A robot's head rides up and down on a pair of these parts. Heights are above the road, with the head raised.

- The platform's underside is at 1,360 mm. An M10 bolt from above fixes it to each part.
- Plastic bushes, bored to suit, span 720 to 755 mm and 865 to 900 mm.
- At the lower end an M10 bolt holds a 6 mm tie plate. The bolt's head is 9 mm high. A 5 mm rubber ring lies on the plate and must stay a few millimetres under the bushes.
- Everything comes down by 400 mm. The deck is at 285 mm.
- A person may push the head sideways with 200 N at 1,664 mm. The pair shares this, and the head should sway little.
- Weight up high makes the robot easier to tip.
- Rain runs down the part, and wipers rub on it.
- 120 a year.

Length comes first. From the platform at 1,360 mm down to 709 mm is 651 mm. The rubber ring then stops 6 mm under the bushes. With the head down, the lower bolt's head is still 9 mm above the deck.

The push bends each rod most at the top of the upper bush, by 200 × 0.764 / 2 = 76 N m. A solid 25 mm bar sees 50 MPa there. At 20 mm it would hold too, but be 2.4 times as flexible, and sway is what matters.

In aluminium a rod weighs 0.86 kg, against 2.5 kg in steel. It also bends three times as far: with the rods alone resisting, the push moves the head by about 13 mm, against 4 mm in steel. That is the price of 3.3 kg less up high on the pair. The surface is bare aluminium, which grit may score in the bushes and wipers. Hard anodising would help if tests show wear.

The stock is bright bar, so the long surface needs no turning. The ends are faced, both rods to one matched length so that the platform sits level, and tapped M10 with 21 mm of thread. Each rim has a 0.5 mm chamfer, turned when the end is faced. A sharp 25 mm rim can cut the wipers and the rubber rings as these are pushed on, for their bores are 24.4 and 24.25 mm. The chamfer narrows the end to 24 mm, which enters both.

The part in build123d (millimetres):

```python
"""Guide rod. z = 0 is its lower end, 709 above the road with the head raised."""

import math
from build123d import *

PITCH = {3: 0.5, 4: 0.7, 5: 0.8, 6: 1, 8: 1.25, 10: 1.5}
ROD_D = 25
ROD_L = 651
ROD_TAP = 21
EDGE = 0.5  # lead-in chamfer for the wipers and rubber rings


def section(profile):
    """A turned piece's half section (r, z), ready to revolve about z."""
    with BuildSketch(Plane.XZ) as sketch:
        with BuildLine():
            Polyline(*profile, close=True)
        make_face()
    return sketch.sketch


def tapped_end(m, depth):
    """A blind tapped hole's half section (r, depth), from its point to its mouth: thread, three pitches of core hole, and the drill's point."""
    core, drilled = (m - PITCH[m]) / 2, depth + 3 * PITCH[m]
    return [(0, drilled + core * math.tan(math.radians(20))), (core, drilled), (core, depth), (m / 2, depth), (m / 2, 0)]


end = tapped_end(10, ROD_TAP)
with BuildPart() as rod:
    revolve(section([*end, (ROD_D / 2 - EDGE, 0), (ROD_D / 2, EDGE), (ROD_D / 2, ROD_L - EDGE), (ROD_D / 2 - EDGE, ROD_L), *((r, ROD_L - z) for r, z in reversed(end))]), Axis.Z)

result = rod.part
```
